- Joins a crank pin to the clamp of a needle bar, and turns rotation into a 36 mm stroke.
- Datum: the crank pin's centre. The clamp's stud lies 50 mm from it.
- On the crank pin sits a shielded ball bearing, 16 mm outside and 5 mm wide, to be held tight.
- The stud is 5.96 mm thick and 5.5 mm long, with a 0.5 mm radius at its shoulder.
- Between that shoulder and the crank pin's web there are 5.6 mm.
- At the bottom of each stroke the link's lower end dips into an oil-soaked felt.
- Load 130 N, pulling and pushing, up to 2,500 times a minute; it swings 21 degrees each way.
- 2,000 a year.

Both ends lie in one plane and the gap is 5.6 mm, so a flat link 5 mm thick fits, cut by laser from alloy steel. That takes no tool, and only the eyes and an oil hole need machining.

The bearing's eye is 20 mm outside, with a bore 0.01 mm under the bearing. Its two walls of 2 mm carry 130 / (2 x 2 x 5) = 6.5 MPa. The shank tapers from 7 to 6 mm and sees about 4 MPa. Stress is low; the eyes set the size.

The small eye runs directly on the stud, at about 5 MPa. It is nitrided and honed against wear, and countersunk on one side to clear the stud's root. A 1.5 mm hole leads from the link's end into this eye, so that it takes up oil each time it meets the felt.

CAD program (build123d, mm):

```python
"""Needle link."""

import math
from build123d import *

BEARING_TIGHT = 0.01
HARD_ROOT = 0.5  # the radius in the inside corners of hardened pieces, and the chamfer of a bore that goes up to one
LINK_LENGTH = 50
PIN_BEARING_D = 16
PIN_BEARING_WIDTH = 5
PIN_BEARING_EYE = 20
OIL_HOLE = 1.5
ADD = Mode.ADD
CUT = Mode.SUBTRACT
X, Y, Z = Vector(1, 0, 0), Vector(0, 1, 0), Vector(0, 0, 1)
HERE, FLIP = Location(), Rot(180, 0, 0)


def outline(points):
    with BuildSketch() as sketch:
        Polygon(*[p[:2] for p in points], align=None)
        for u, v, radius in [p for p in points if len(p) > 2 and p[2]]:
            fillet(sketch.vertices().sort_by_distance((u, v, 0))[0], radius)
    return sketch.sketch


def plane(axis, at):
    """Sketch planes: across x (y, z), across y (x, z), across z (x, y)."""
    return {"x": Plane.YZ.offset(at), "y": Plane.XZ.offset(-at), "z": Plane.XY.offset(at)}[axis]


def pad(axis, shape, start, end, mode=ADD, at=HERE, draft=0):
    """Extrudes an outline or a sketch along an axis; with a draft in degrees it narrows from start to end."""
    sketch, base = outline(shape) if isinstance(shape, list) else shape, plane(axis, start)
    onward = {"x": X, "y": Y, "z": Z}[axis] * math.copysign(1, end - start)
    solid = extrude(base * sketch, abs(end - start), dir=onward, mode=Mode.PRIVATE)
    if draft:
        solid = solid.solid().draft([face for face in solid.faces() if abs(face.normal_at().dot(onward)) < 0.5], Plane(base.origin, z_dir=onward), draft)
    add(at * solid, mode=mode)


def boss(axis, centres, d, start, end, mode=ADD, at=HERE):
    """Cylinders along an axis, at one centre or a list of them."""
    middle = plane(axis, (start + end) / 2).location
    with Locations(*[at * middle * Pos(*c) for c in (centres if isinstance(centres, list) else [centres])]):
        Cylinder(d / 2, abs(end - start), mode=mode)


def bore(axis, centres, d, start, end, at=HERE):
    boss(axis, centres, d, start, end, CUT, at)


def turned(profile, mode=ADD, at=HERE):
    """Revolves an outline of (radius, z) about z."""
    add(at * revolve(Plane.XZ * outline(profile), Axis.Z, mode=Mode.PRIVATE), mode=mode)


def countersink(d, at):
    """Chamfers the mouth of a bore in a face at z = 0, to clear a journal's root."""
    turned([(0, 0), (d / 2 + HARD_ROOT, 0), (d / 2, -HARD_ROOT), (0, -HARD_ROOT)], CUT, at)


def side_hole(d, z, turn, reach=45, at=HERE):
    """A radial hole from the z axis outward."""
    bore("x", (0, z), d, 0, reach, at * Rot(0, 0, turn))


def link(length, big, small, shank, thick):
    """A flat link along x; big and small are the (bore, outside) of its eyes."""
    with BuildPart() as piece:
        boss("z", (0, 0), big[1], 0, thick)
        pad("z", [(0, -shank[0] / 2), (length, -shank[1] / 2), (length, shank[1] / 2), (0, shank[0] / 2)], 0, thick)
        boss("z", (length, 0), small[1], 0, thick)
        fillet([e for e in piece.edges().filter_by(Axis.Z) if abs(e.center().Y) > 1], 5)
        bore("z", (0, 0), big[0], 0, thick)
        bore("z", (length, 0), small[0], 0, thick)
    return piece.part


def crank_link(length, small):
    """Its big eye holds a shielded ball bearing."""
    return link(length, (PIN_BEARING_D - BEARING_TIGHT, PIN_BEARING_EYE), small, (7, 6), PIN_BEARING_WIDTH)


with BuildPart() as piece:
    add(crank_link(LINK_LENGTH, (6, 11)))
    countersink(6, Pos(LINK_LENGTH, 0) * FLIP)
    side_hole(OIL_HOLE, PIN_BEARING_WIDTH / 2, 0, at=Pos(LINK_LENGTH, 0))

result = piece.part
```
